Above its shoulder joint a robot's arm has a round opening, through which fitters tighten the joint's screws. In use it must be shut.

- The opening is 96 mm across, in a flat aluminium skin 8 mm thick.
- The arm's flat top is 126 mm wide there, and rounded off beyond. Its aluminium ends 60 mm from the opening's centre, and a plastic end cap carries on from there, level with the top.
- Cables pass inside, up to 14 mm below the top face.
- The robot is rented out: it gets leaned on, knocked in vans and wiped with damp cloths. Edges must not catch sleeves or hold dirt.
- Service staff take the cover off on site, and it should find its place by itself.
- 400 a year, from a shop with lathes and mills.

A round opening suggests a turned part, which our lathes make without a tool to pay for. It is 126 mm across, as wide as the arm's flat top, and 8 mm high, with its upper edge rounded to 4 mm so that nothing catches. At the arm's end it reaches 3 mm past the aluminium and over the plastic end cap, which must therefore not stand above the arm's top.

A 95.6 mm spigot reaches 3 mm into the opening. It centres the cap with 0.4 mm of play and keeps wiping water from running straight in. The underside is hollowed to 88 mm, which leaves a 3 mm top: stiff enough to lean on, and well clear of the cables.

Four M4 screws stand on a 108 mm circle. There the counterbores lie between the spigot and the rounded edge. They are 4.4 mm deep, so the 4 mm heads end below the surface.

The cap is tumbled to take off burrs, and painted.

The model, in build123d:

```python
"""Shoulder cap."""

import math
from build123d import *

CLEAR = {3: 3.4, 4: 4.5, 5: 5.5, 6: 6.6, 10: 11}  # ISO 273 clearance holes
COUNTERBORE = {3: (6, 3.4), 4: (8, 4.4), 5: (9.5, 5.4), 6: (11, 6.6)}  # diameter and depth, for ISO 4762 heads
LEAD_IN = 0.5  # chamfer on spigots, bores and outer edges


def polar(radius, degrees):
    return radius * math.cos(math.radians(degrees)), radius * math.sin(math.radians(degrees))


def bolt_circle(d, count, start=0):
    return [polar(d / 2, start + k * 360 / count) for k in range(count)]


TOP_OPENING_D = 96
TOP_CAP_D, TOP_CAP_H, TOP_CAP_ROUND, TOP_CAP_PILOT, TOP_CAP_HOLLOW_D, TOP_CAP_SKIN = 126, 8, 4, 3, 88, 3
TOP_CAP_SCREWS = bolt_circle(108, 4, 45)
CUT = Mode.SUBTRACT
STANDING = (Align.CENTER, Align.CENTER, Align.MIN)
CENTRE = [(0, 0)]


def disc(d, z0, z1, mode=Mode.ADD, at=CENTRE):
    """A round step or bore between two heights, at each of the spots."""
    with Locations(*[(x, y, min(z0, z1)) for x, y in at]):
        Cylinder(d / 2, abs(z1 - z0), align=STANDING, mode=mode)


def sunk_holes(spots, m, head_z, far_z):
    """Clearance holes with a counterbore in the face at head_z."""
    d, deep = COUNTERBORE[m]
    disc(CLEAR[m], head_z, far_z, CUT, spots)
    disc(d, head_z, head_z + math.copysign(deep, far_z - head_z), CUT, spots)


def rims(builder, *where):
    """The round edges at each (diameter, height)."""
    return [e for e in builder.edges().filter_by(GeomType.CIRCLE)
            if any(abs(2 * e.radius - d) < 1e-3 and abs(e.arc_center.Z - z) < 1e-3 for d, z in where)]


pilot = TOP_OPENING_D - 0.4
with BuildPart() as cap:
    disc(TOP_CAP_D, 0, TOP_CAP_H)
    fillet(rims(cap, (TOP_CAP_D, TOP_CAP_H)), TOP_CAP_ROUND)
    disc(pilot, -TOP_CAP_PILOT, 0)
    chamfer(rims(cap, (pilot, -TOP_CAP_PILOT)), LEAD_IN)
    disc(TOP_CAP_HOLLOW_D, -TOP_CAP_PILOT, TOP_CAP_H - TOP_CAP_SKIN, CUT)
    sunk_holes(TOP_CAP_SCREWS, 4, TOP_CAP_H, 0)

result = cap.part
```
